The tread of a robot vacuum's drive wheel: it must grip hard floors and carpet, and pull the robot over a 15 mm sill.

It sits on an ABS rim 15 mm wide, 56 mm across at the edges and 56.3 in the middle. Each edge of the rim has four notches for you to use, 23 degrees wide and 1.5 mm deep, cut in as far as 51 mm across and centred at 26, 154, 206 and 334 degrees. At the inner edge, toward the robot, they open into the rim's bore; at the outer edge the wheel's disc closes the bore, and they end in solid ABS. The outside diameter is fixed at 70 mm, because the robot counts its distance by it, and the width at 15 mm.

Each wheel carries 10 N and can push with up to 37 N if it finds the grip. Expect dust, hair and 1,000 hours of running. The tyre needn't be replaceable apart from its rim. Make it for 400,000 wheels a year.

Since tyre and rim may stay together, TPE is injected straight over the rim. That saves stretching and gluing 400,000 separate rings. The rubber fills the rim's eight notches, so drive torque passes through keys and not only through the bond.

For the sill the tread has 36 lugs. They stand 2.4 mm above the valleys, and each has a narrow rib along its crest, 1.7 mm wide at the top, that can catch an edge.

Solid rubber 7 mm thick would be stiff under only 10 N. A hexagonal hole therefore runs through the tyre under every lug, 4.3 mm wide and 3.2 high at mid-width. The walls between the holes are about 1.2 mm, so a lug can sink and spread.

Tread and holes are drafted 0.6 degrees both ways from the middle, where the mould halves and their core pins meet. The full 70 mm is at mid-width.

The model, in FreeCAD:

```python
"""Tyre."""

import FreeCAD as App
import Part
from FreeCAD import Vector
from math import atan2, cos, degrees, hypot, radians, sin, tan


def polar(radius, angle):
    return radius * cos(radians(angle)), radius * sin(radians(angle))


def lean(height, angle=1):
    """How far a drafted wall moves over its height."""
    return height * tan(radians(angle))


FINE_DRAFT = 0.6  # bores and the tread
TYRE_R, TYRE_W, LUGS = 35, 15, 36
VALLEY_R = 32.6
LUG_FLANK = [(34.2, 1.6), (34.3, 0.95), (TYRE_R, 0.85)]  # radius, half width: shoulder, foot and crest of the rib
CELL = [(30, 1.1), (31.7, 2.15), (33.2, 1.1)]  # radius, half width of the hexagonal hole
RIM_IN_R, RIM_R = 25.5, 28
NOTCHES, NOTCH_ANGLE, NOTCH_DEPTH = [26, 154, 206, 334], 23, 1.5  # the tyre keys into both edges of the rim


def sector(inner, outer, start, end, z):
    middle = (start + end) / 2
    a, b, c = [Vector(*polar(inner, angle), z) for angle in (start, middle, end)]
    d, e, f = [Vector(*polar(outer, angle), z) for angle in (end, middle, start)]
    edges = [Part.Arc(a, b, c), Part.LineSegment(c, d), Part.Arc(d, e, f), Part.LineSegment(f, a)]
    return Part.Face(Part.Wire([edge.toShape() for edge in edges]))


def inset(points, amounts):
    """A polygon, taken anticlockwise, with each side moved in by its amount."""
    sides = []
    for a, b, amount in zip(points, points[1:] + points[:1], amounts):
        span = hypot(b[0] - a[0], b[1] - a[1])
        nx, ny = (a[1] - b[1]) / span, (b[0] - a[0]) / span
        sides.append((nx, ny, nx * a[0] + ny * a[1] + amount))
    return [((c * f - b * g) / (a * f - b * e), (a * g - c * e) / (a * f - b * e)) for (a, b, c), (e, f, g) in zip(sides[-1:] + sides, sides)]


def rim_body():
    """The hub's outside: a drum, widest in the middle."""
    middle, crown = -TYRE_W / 2, RIM_R + lean(TYRE_W / 2)
    points = [(0, 0), (RIM_R, 0), (crown, middle), (RIM_R, -TYRE_W), (0, -TYRE_W), (0, 0)]
    profile = Part.Face(Part.makePolygon([Vector(x, 0, z) for x, z in points]))
    return profile.revolve(Vector(0, 0, 0), Vector(0, 0, 1), 360)


def rim_keys():
    """Notches in both edges of the rim, which the tyre fills."""
    keys = []
    for angle in NOTCHES:
        for z in (-NOTCH_DEPTH, -TYRE_W):
            outline = sector(RIM_IN_R - lean(NOTCH_DEPTH), RIM_R + 0.5, angle - NOTCH_ANGLE / 2, angle + NOTCH_ANGLE / 2, z)
            keys.append(outline.extrude(Vector(0, 0, NOTCH_DEPTH)))
    return keys


def tread(grow):
    """The tyre's outline and one of its holes, with the rubber grown by that much."""
    lug = [polar(VALLEY_R, -180 / LUGS), *[(r, -w) for r, w in LUG_FLANK], *LUG_FLANK[::-1]]
    turned = lambda p, k: polar(hypot(*p), degrees(atan2(p[1], p[0])) + k * 360 / LUGS)
    outline, cell = [turned(p, k) for k in range(LUGS) for p in lug], [*[(r, -w) for r, w in CELL], *CELL[::-1]]
    return inset(outline, [-grow] * len(outline)), inset(cell, [grow] * len(cell))


def polygon(points, z):
    return Part.makePolygon([Vector(x, y, z) for x, y in points + points[:1]])


def make_tyre():
    draft = lean(TYRE_W / 2, FINE_DRAFT)
    levels = [(0, -draft), (-TYRE_W / 2, 0), (-TYRE_W, -draft)]
    hole = Part.makeLoft([polygon(tread(grow)[1], z) for z, grow in levels], True, True)
    tyre = Part.makeLoft([polygon(tread(grow)[0], z) for z, grow in levels], True, True)
    holes = [hole.rotated(Vector(0, 0, 0), Vector(0, 0, 1), k * 360 / LUGS) for k in range(LUGS)]
    return tyre.cut(holes).cut(rim_body().cut(rim_keys()))


result = make_tyre()
Part.show(result)
```
